This cover closes the top and upper right side of a laboratory instrument. Service staff must be able to take it off without touching the front. Dimensions in mm: x from the chamber's centre, y rearward from the door's face, z from the bench.

- Front mouldings end at y 137. Their outsides, x 189 and z 445, are to be continued.
- Chassis flange behind them, painted: z 434 to 436 before paint, back to y 151, with notches 17 wide at x -160, -30 and 100, open rearward from y 142.5.
- Left side frame: top z 434, x -237 to -177. Right side frame: outer face x 180.
- Rear panel: face y 439, M4 nuts at x 166, z 330 and x -150 and 130, z 423.
- Left cover ends at x -192, right cover at z 295.

It carries its own weight and is shaken in road transport. It is wiped with 70% ethanol. 600 a year; a mould this large would not pay.

Without a mould, a cover of this size is best folded from sheet: 1 mm DC01 steel, laser-cut and powder-coated.

The front is held without screws. Three hooks, 16 mm wide, drop through the notches and slide forward until they reach 5.5 mm under the chassis flange, with 0.5 mm play on bare sheet. Coats of about 0.07 mm on the hook, on the front edge that stands on the flange and on both faces of the flange take 0.28 mm of it, which leaves about 0.2 mm. With only 0.2 mm on bare sheet, the coated hooks would jam by 0.08 mm. Three M4 screws through the 30 mm rear flanges then stop the cover from sliding back.

A flat roof of 1 mm would drum, so all four of its sides are folded. The front edge turns down 9 mm to the chassis flange. The left edge turns down 11 mm and stands on the side frame. On the right the sheet becomes the side wall, whose lower edges turn in 9 mm to meet the frame at x 180.

That wall ends at z 301 at the rear and, past a sloped edge, at z 326 in front. Grooves of at least 6 mm to the mouldings and the right cover, and 3 mm to the left cover, keep coated edges from rubbing.

The part in CadQuery (millimetres):

```python
"""Top cover."""

import math

import cadquery as cq

PX = (1, 0, 0)
NX = (-1, 0, 0)
PY = (0, 1, 0)
NY = (0, -1, 0)
NZ = (0, 0, -1)
CLEAR4 = 4.5
DEPTH = 440
HEIGHT = 445
RIGHT = 189
WAIST = 295
GROOVE = 6
BROW = WAIST + GROOVE                   # lower edge of the side wall at the rear
HOOD = 137                              # depth of the front mouldings
SEAM = HOOD + GROOVE                    # front edge of the covers
SKIN = 1
SHEET = 2
RECESS_Z, RECESS_Y = 326, (250, 269)
HOOK = 6
HOOK_W = 16
HOOK_X = (-160, -30, 100)
HOOK_PLAY = 0.5                         # on bare sheet; four coats take 0.28 of it
INSET = 7
CH_R = RIGHT - INSET
CH_TOP = HEIGHT - INSET - SHEET
TOP_REAR = [(RIGHT - 23, 330), (-150, HEIGHT - 22), (130, HEIGHT - 22)]     # x, z on the rear face


def block(x0, x1, y0, y1, z0, z1):
    return cq.Workplane(origin=(x0, y0, z0)).box(x1 - x0, y1 - y0, z1 - z0, centered=False)


def flange(start, end, out, up, reach, t):
    """A leg bent toward up, inside radius t, on a sheet that runs toward out; start to end is the outside corner."""
    edge = cq.Vector(end) - cq.Vector(start)
    normal = cq.Vector(out).cross(cq.Vector(up))
    c = math.sqrt(0.5)
    return (
        cq.Workplane(cq.Plane(origin=start, xDir=out, normal=normal))
        .moveTo(-2 * t, 0)
        .threePointArc((2 * t * (c - 1), 2 * t * (1 - c)), (0, 2 * t))
        .lineTo(0, reach)
        .lineTo(-t, reach)
        .lineTo(-t, 2 * t)
        .threePointArc((t * (c - 2), t * (2 - c)), (-2 * t, t))
        .close()
        .extrude(edge.dot(normal))
    )


def hooks(points, inward, depth):
    """Tabs of a front flange that pass through the chassis, whose far face is at depth, and slide forward behind it."""
    inward = cq.Vector(inward)
    half, drop = inward.cross(cq.Vector(PY)) * (HOOK_W / 2), depth + HOOK_PLAY
    tabs = cq.Workplane()
    for point in map(cq.Vector, points):
        knee = point + inward * (drop + SKIN) + cq.Vector(0, SKIN, 0)
        tabs.add(flange(point - half, point + half, NY, inward, drop - SKIN, SKIN))
        tabs.add(flange(knee - half, knee + half, inward, NY, HOOK + SKIN, SKIN))
    return tabs


t, b, side = SKIN, 2 * SKIN, RIGHT - CH_R + SHEET
slope = cq.Vector(0, RECESS_Y[0] - RECESS_Y[1], RECESS_Z - BROW - b).normalized()
low, out = cq.Vector(RIGHT, RECESS_Y[1], BROW + b), cq.Vector(0, -slope.z, slope.y)

cheek = (
    cq.Workplane("YZ", origin=(RIGHT, 0, 0))
    .polyline([(RECESS_Y[0], RECESS_Z), (RECESS_Y[1], BROW + b), (DEPTH - b, BROW + b), (DEPTH - b, RECESS_Z + b),
               (RECESS_Y[0], RECESS_Z + b)])
    .close()
    .extrude(-t)
)
holes = cq.Workplane("XZ", origin=(0, DEPTH, 0)).pushPoints(TOP_REAR).circle(CLEAR4 / 2).extrude(t)

cover = (
    block(-RIGHT, RIGHT - b, SEAM + b, DEPTH - b, HEIGHT - t, HEIGHT)
    .union(flange((RIGHT, SEAM + b, HEIGHT), (RIGHT, DEPTH - b, HEIGHT), PX, NZ, HEIGHT - RECESS_Z - b, t))
    .union(cheek)
    .union(flange(low + out * b + slope * 2, low + out * b + slope * 20, out, NX, side, t))
    .union(flange((RIGHT, RECESS_Y[1] + b, BROW), (RIGHT, 410, BROW), NZ, NX, side, t))
    .union(flange((-RIGHT, SEAM, HEIGHT), (RIGHT - 6, SEAM, HEIGHT), NY, NZ, HEIGHT - CH_TOP, t))
    .union(hooks([(x, SEAM, HEIGHT) for x in HOOK_X], NZ, HEIGHT - CH_TOP + SHEET))
    .union(flange((RIGHT, SEAM + b, RECESS_Z), (RIGHT, RECESS_Y[0] - 4, RECESS_Z), NZ, NX, side, t))
    .cut(block(-RIGHT, b - RIGHT, SEAM + 9, 411, HEIGHT - t, HEIGHT))
    .union(flange((-RIGHT, SEAM + 10, HEIGHT), (-RIGHT, 410, HEIGHT), NX, NZ, HEIGHT - CH_TOP + SHEET, t))    # stands on the side frame
    .union(flange((-RIGHT, DEPTH, HEIGHT), (RIGHT - 6, DEPTH, HEIGHT), PY, NZ, 30, t))
    .union(flange((RIGHT, DEPTH, BROW + b), (RIGHT, DEPTH, HEIGHT - 32), PY, NX, 30, t))
    .cut(holes)
)

result = cover
```
